In our tandem air cylinder the rear piston pushes the front one through this rod, with about 3,000 N at 10 bar. The front piston's drive air, some 0.2 l/s as compressed, has to pass through it as well.

Measure forward from the rear piston's hub face, on which the rod bears. That piston has an M12 x 1.25 thread through its 17.5 mm length, with a 12.5 mm centring bore in the first 3.5 mm. The front piston's flat face lies at 126.5 mm. It has a 12 mm hole in the middle and crossed air grooves 4 mm wide; the rod only butts on it.

Between them the rod slides in a 16 mm bush and a 16 mm lip seal, which go on over the free end. No tool may touch the running surface when the rod is screwed in. 50 a year.

Thick-walled stainless 304 tube already has the air's way in it. Through a 6 mm bore, 28 mm², 0.2 l/s flows at about 7 m/s, which is slow.

For tightening, the free end has an 8 mm hexagon socket, 8 mm deep, broached into an 8.2 mm pilot. The key goes in where the air comes out, and the outside stays untouched. Round the socket about 144 mm² remain: 21 MPa under full push.

The free end has a lead-in 1.5 mm long and 0.5 mm deep for the seal's lip. It narrows the tip to 15 mm, so the rod bears on a ring between 12 and 15 mm, less the grooves. That is 39 mm² and nearly 80 MPa, the highest pressure here, so I keep the lead-in small.

The other end is turned to an M12 x 1.25 stud, 16 mm long. Its 12.5 mm pilot is ground in one holding with the 16 mm surface.

The model, in build123d:

```python
"""Inner rod. Hollow: it carries the advance air into the front stage, and its tip pushes the front piston.

z = 0 is the shoulder that bears on the rear piston's hub, and z runs rearward: the stud lies at +z, the free end at z = -126.5.
"""

import math
from build123d import *

DRILL_POINT = 140
CAP_T = 15
BARREL_L = 122
PARTITION_T = 22
CYLINDER_L = 2 * CAP_T + 2 * BARREL_L + PARTITION_T
SPIGOT_L = 4
SPIGOT_EDGE = 0.3
PISTON_T = 12
HUB_L = 5.5
PAD_T = 3
PAD_SEAT = 2
INNER_D = 16
ROD_PLAY = 0.03
INNER_BORE = 6
KEY_AF, KEY_DEPTH, KEY_SINK, KEY_PILOT, KEY_PILOT_DEPTH = 8, 8, 10, 8.2, 10  # a hexagon socket in the inner rod's tip, by which it is tightened
STUD_D = 12
STUD_L = 16
STUD_RELIEF = (10.2, 2)
STUD_PILOT_D = 12.5
STUD_PILOT_L = 3
INNER_LEAD = (1.5, 0.5)
PARTITION_X = CAP_T + BARREL_L
REAR_CAP_X = CYLINDER_L - CAP_T
FRONT_PISTON_X = PARTITION_X - SPIGOT_L - (PAD_T - PAD_SEAT)  # rear faces, retracted
REAR_PISTON_X = REAR_CAP_X - SPIGOT_L - (PAD_T - PAD_SEAT)
INNER_L = REAR_PISTON_X - PISTON_T - HUB_L - FRONT_PISTON_X


def tan(degrees):
    return math.tan(math.radians(degrees))


def section(points, plane=Plane.XZ):
    """A sketch from corners (x, y) or (x, y, radius)."""
    with BuildSketch() as sketch:
        with BuildLine():
            Polyline(*[p[:2] for p in points], close=True)
        make_face()
        for x, y, radius in (p for p in points if len(p) == 3):
            fillet(sketch.vertices().sort_by_distance((x, y, 0))[0], radius)
    return plane * sketch.sketch


def drilled(d, depth, thread=None, mouth=None):
    """What a drill takes out, from z = 0 down, with its point. thread: (d, depth), or a reamed length; mouth: a 90 degree countersink."""
    top = thread[0] if thread else d
    points = [(0, 1), ((mouth or top) / 2, 1)]
    if mouth:
        points += [(mouth / 2, 0), (top / 2, -(mouth - top) / 2)]
    if thread:
        points += [(top / 2, -thread[1]), (d / 2, -thread[1])]
    points += [(d / 2, -depth), (0, -depth - d / 2 / tan(DRILL_POINT / 2))]
    with BuildPart(mode=Mode.PRIVATE) as tool:
        revolve(section(points), Axis.Z)
    return tool.part


def facing(origin, normal):
    return Location(Plane(origin, z_dir=normal))


def stud_profile(d, length, relief, lead, foot=0):
    """A rod's threaded end as (radius, length from the shoulder), from the tip to the relief's end, which lies at foot."""
    return [(d / 2 - lead, length), (d / 2, length - lead), (d / 2, foot + relief[1]), (relief[0] / 2, foot + relief[1]), (relief[0] / 2, foot)]


STUD = stud_profile(STUD_D, STUD_L, STUD_RELIEF, 1, STUD_PILOT_L)
PILOT_R = (STUD_PILOT_D - ROD_PLAY) / 2
STUD_PILOT = [(PILOT_R - SPIGOT_EDGE, STUD_PILOT_L), (PILOT_R, STUD_PILOT_L - SPIGOT_EDGE), (PILOT_R, 0)]

r = (INNER_D - ROD_PLAY) / 2
with BuildPart() as rod:
    revolve(section([(INNER_BORE / 2, STUD_L), *STUD, *STUD_PILOT, (r - SPIGOT_EDGE, 0), (r, -SPIGOT_EDGE), (r, INNER_LEAD[0] - INNER_L), (r - INNER_LEAD[1], -INNER_L),
                     (INNER_BORE / 2, -INNER_L)]), Axis.Z)
    with Locations(facing((0, 0, -INNER_L), (0, 0, -1))):
        add(drilled(KEY_PILOT, KEY_PILOT_DEPTH, mouth=KEY_SINK), mode=Mode.SUBTRACT)
    with BuildSketch(Plane.XY.offset(-INNER_L)):
        RegularPolygon(KEY_AF / 2, 6, major_radius=False)
    extrude(amount=KEY_DEPTH, mode=Mode.SUBTRACT)

result = rod.part
```
